- Purpose: lets the emptied oil bath of a hydro generator's thrust bearing be flushed from outside the drum. It stays full of oil between flushings, behind a bolted cover.
- Both ends lie on one bearing from the shaft's axis. Heights count from the stator frame's top.
- Inner end: enters the bath's floor from below at radius 460. The floor lies between heights 45 and 85.
- Outer end: comes up through the base ring at radius 588, flush with its top at 37, where the cover's gasket seals round it. The ring lies between 25 and 37.
- Both holes are drilled to suit the pipe, and both joints must be oil-tight. The ring's hole is also countersunk from below, 32 wide and 8 deep, to clear the pipe's bend.
- Between them it has to pass under the base ring, in the 25 gap over the stator frame, and touch neither. Under the full thrust the bracket, with floor, ring and pipe, sags by up to 0.7 toward the frame.
- Oil stands up to height 255: 2 kPa.
- 50 a year.

The way out leads down from the floor, under the base ring and up again, so one tube with two right-angle bends does it without a joint in the gap, where nobody could reach a leak.

The gap sets the size. A 16 tube with its axis at height 10 clears the stator frame by 2, of which the sag leaves at least 1.3, and the base ring by 7. From there it has only 27 to rise to the ring's top, and a bend of radius 24 fits with 3 straight left. A 20 tube with the same 2 below it would have 25 to rise, but would need 30 for a bend of 1.5 diameters.

The wall of 2 leaves a 12 bore. At 2 kPa the oil asks nothing of it. The inner end goes 20 up into the floor and stops there, so the hole above it stays open to the bath.

The tube is S235, which welds to floor and ring alike.

The model, in build123d:

```python
"""Drain pipe. The origin lies on the axis of its inner leg, 460 out from the shaft's axis and 10 above the stator frame's top; x points outward and z up."""

from build123d import *

SOLE_T = 25
BASE_T = 12
BASE_TOP = SOLE_T + BASE_T
FLOOR_Z = 45
FLOOR_T = 40
DRAIN_R = 588
DRAIN_PIPE_D = 16
DRAIN_PIPE_T = 2
DRAIN_BEND = 24
DRAIN_LOW = 10
SUMP_R = 460


def bent_tube(d, wall, bend, *corners):
    """A tube bent in the XZ plane."""
    with BuildPart() as tube:
        with BuildLine(Plane.XZ) as way:
            FilletPolyline(*corners, radius=bend)
        (x0, z0), (x1, z1) = corners[:2]
        with BuildSketch(Plane(origin=(x0, 0, z0), x_dir=(0, 1, 0), z_dir=(x1 - x0, 0, z1 - z0))):
            Circle(d / 2)
            Circle(d / 2 - wall, mode=Mode.SUBTRACT)
        sweep(path=way.wire())
    return tube.part


reach = DRAIN_R - SUMP_R

result = bent_tube(DRAIN_PIPE_D, DRAIN_PIPE_T, DRAIN_BEND, (0, FLOOR_Z + FLOOR_T / 2 - DRAIN_LOW), (0, 0), (reach, 0), (reach, BASE_TOP - DRAIN_LOW))
```
